- Inside a fibre splicer's wind cover, aims a red LED that lights the fibres from behind for a microscope below.
- Datum: the arc between the fibres, cover shut; y toward the cover's hinge, z up.
- LED: body 3 across, flange 3.8 x 1. It points at the arc down a 45° line from the hinge side, at x = 0, with the flange's back 27 from the arc.
- Fixing: two M2 screws at x = ±10.8, y = 0 clamp it between the cover's bosses (z = 21.5) and a plate below (top z = 20, 2 thick, ending at y = 8.2).
- Two guides, 4.4 across, rise from that plate at x = ±4.5, y = 0.
- Four thin lamp leads run down the cover's hinge wall, inner face near y = 34.6, to z = 2. They need holding, and screening from the arc side.
- Side walls: 32 apart.
- An arc, struck at 4.1 kV, burns underneath. 1,500 a year.

One moulding does three jobs here: it aims the lamp, holds the leads and screens them. It is flame-retardant PC-ABS because it hangs over the arc.

The lamp sits in a small box sunk into the plate. The box's end wall is square to the 45° line, 2.3 thick, with a 3.1 hole. The LED's flange lands on it 26 from the arc, so the moulding sets both aim and distance.

A tongue 1.5 thick fills the gap under the cover's bosses and shares their two screws. It is notched 14.4 wide, which clears the two guides by 0.5 at each side. Beyond the lower plate the holder steps down to the same level, and is 2 thick.

At the hinge end it turns down to z = 2 as a baffle between arc and leads. Two ribs on the baffle's far side, 1.5 apart, grip the leads, so they can't swing into the light or get pinched when the cover moves.

The model, in build123d:

```python
"""Front lamp holder. Also the baffle over the lamp leads, which two ribs grip; its tongue is clamped above the lower plate. Drawn with the arc at (0, -6.5, 110)."""

from math import radians, sqrt, tan
from build123d import *

SIDES = (1, -1)  # right, left
DRAFT = 1.0
WALL = 2.0
PASSAGE = {2: 2.3, 2.2: 2.5, 2.9: 3.2}
ARC_Y, ARC_Z = -6.5, 110.0  # where the fibres meet
CARRIER_X, CARRIER_Z = 15.7, 128.0
PRESSER_SCREWS = [(s * 10.8, ARC_Y) for s in SIDES]
LAMP_REACH = 27.0
LAMP_SEAT_D = 3.1
LAMP_WALL = (1.0, 3.3)
FRONT_HOLDER = [(-11, CARRIER_Z + WALL), (1.9, CARRIER_Z + WALL), (2, CARRIER_Z), (20.5, CARRIER_Z, 3), (24.5, 123, 3), (25.1, 112), (26.6, 112)]
TONGUE_Z = CARRIER_Z + WALL + 1.5
ARC = Pos(0, ARC_Y, ARC_Z)
CUT, KEEP, APART = Mode.SUBTRACT, Mode.INTERSECT, Mode.PRIVATE
RIGHT = (1, 0, 0)
FRONT = (0, 1, 0)
UP = (0, 0, 1)
DOWN = (0, 0, -1)
AXES = {"x": (FRONT, UP, RIGHT), "y": (RIGHT, UP, FRONT), "z": (RIGHT, FRONT, UP)}


def at(point, way=UP, across=None):
    """A place whose z points along way, and its x along across."""
    return Plane(point, x_dir=across or (FRONT if way[0] else RIGHT), z_dir=way).location


def outline(corners):
    """A sketch through corners (u, v), or (u, v, radius) where they are rounded."""
    points = [c[:2] for c in corners]
    area = sum(a[0] * b[1] - a[1] * b[0] for a, b in zip(points, points[1:] + points[:1]))
    with BuildSketch(mode=APART) as sketch:
        Polygon(*(points if area > 0 else points[::-1]), align=None)
        for radius in sorted({c[2] for c in corners if len(c) > 2 and c[2] > 0}):
            places = [Vector(c[:2]) for c in corners if len(c) > 2 and c[2] == radius]
            fillet([v for v in sketch.vertices() if any((Vector(v) - place).length < 1e-4 for place in places)], radius)
    return sketch.face()


def oblong(u0, u1, v0, v1, radius=0):
    return [(u0, v0, radius), (u1, v0, radius), (u1, v1, radius), (u0, v1, radius)]


def prisms(axis, outlines, start, end, mode=Mode.ADD, draft=0):
    """Outlines extruded along an axis, narrowing by draft from start to end. Corners are (y, z), (x, z) or (x, y)."""
    u, v, way = map(Vector, AXES[axis])
    plane = Plane(way * start, x_dir=u, z_dir=way * (1 if end > start else -1))
    flip = round(plane.y_dir.dot(v))
    solids = []
    for corners in outlines:
        with BuildPart(mode=APART) as feature:
            extrude(outline([(c[0], flip * c[1], *c[2:]) for c in corners]), abs(end - start), dir=UP)
        sides = feature.faces().filter_by(Axis.Z, reverse=True)
        solids.append(plane * (feature.solid().draft(sides, Plane.XY, draft) if draft else feature.solid()))
    if mode != APART:
        add(solids, mode=mode)
    return solids


def prism(axis, corners, start, end, mode=Mode.ADD, draft=0):
    return prisms(axis, [corners], start, end, mode, draft)[0]


def block(x0, x1, y0, y1, z0, z1, mode=Mode.ADD, draft=0, radius=0):
    return prism("z", oblong(x0, x1, y0, y1, radius), z0, z1, mode, draft)


def web(corners, start, end, root, mode=Mode.ADD, draft=0.5):
    """An outline (y, z) extruded along x, whose sides lean in by draft from the level of its root."""
    solid = prism("x", corners, start, end, APART)
    solid = solid.draft(solid.faces().filter_by(Axis.X), Plane((0, 0, root), z_dir=UP if solid.center().Z > root else DOWN), draft)
    if mode != APART:
        add(solid, mode=mode)
    return solid


def rounds(axis, centres, d, start, end, mode=Mode.ADD, draft=0, end_d=None):
    """Round bosses or holes along an axis: d at start, narrowing by draft, or to end_d."""
    u, v, way = map(Vector, AXES[axis])
    length = abs(end - start)
    end_d = d - 2 * length * tan(radians(draft)) if end_d is None else end_d
    planes = [Plane(u * a + v * b + way * start, x_dir=u, z_dir=way * (1 if end > start else -1)) for a, b in centres]
    add([Solid.make_cylinder(d / 2, length, p) if end_d == d else Solid.make_cone(d / 2, end_d / 2, length, p) for p in planes], mode=mode)


def turned(*steps, mode=Mode.ADD):
    """Diameters (d, from, to) about z."""
    for d, start, end in steps:
        rounds("z", [(0, 0)], d, start, end, mode)


def lamp_place(side):
    """A red lamp on the far end of an optical axis, pointing at the arc."""
    return ARC * Rot(-side * 45, 0, 0) * at((0, 0, LAMP_REACH), DOWN)


def lamp_box(side, back, floor, half):
    """A box sunk into a holder's plate; the lamp sits in its sloping end."""

    def section(reach, end, low, high):
        return [*((ARC_Y + side * (reach * sqrt(2) - z + ARC_Z), z) for z in (high, low)), (end, low), (end + side * 0.1, high)]

    web(section(LAMP_REACH - LAMP_WALL[1], back, floor, CARRIER_Z), -half, half, CARRIER_Z, draft=DRAFT)
    web(section(LAMP_REACH - LAMP_WALL[0], back - side * 2.4, floor + 1.6, CARRIER_Z + WALL), 1.6 - half, half - 1.6, CARRIER_Z + WALL, CUT, DRAFT)
    with Locations(lamp_place(side)):
        turned((LAMP_SEAT_D, 0, 5), mode=CUT)


top = CARRIER_Z + WALL
back = [(26.2, 123.8, 4), (21.5, top, 4), (5, top), (4.5, TONGUE_Z), (-11, TONGUE_Z)]
with BuildPart() as p:
    prism("x", FRONT_HOLDER + back, -20, 20)
    lamp_box(1, 24.3, 124.5, 7)
    web([FRONT_HOLDER[-1], *back, (-11, 112)], -CARRIER_X - 0.2, CARRIER_X + 0.2, 110, KEEP)
    for s in SIDES:
        web([(26, 112), (28.2, 112), (27.9, 122, 0.6), (25.6, 122)], s * 0.75, s * 1.95, 112)
    block(-7.2, 7.2, -12, -2, top, top + 2, CUT, radius=0.8)
    rounds("z", PRESSER_SCREWS, PASSAGE[2], top, top + 2, CUT)

result = p.part
```
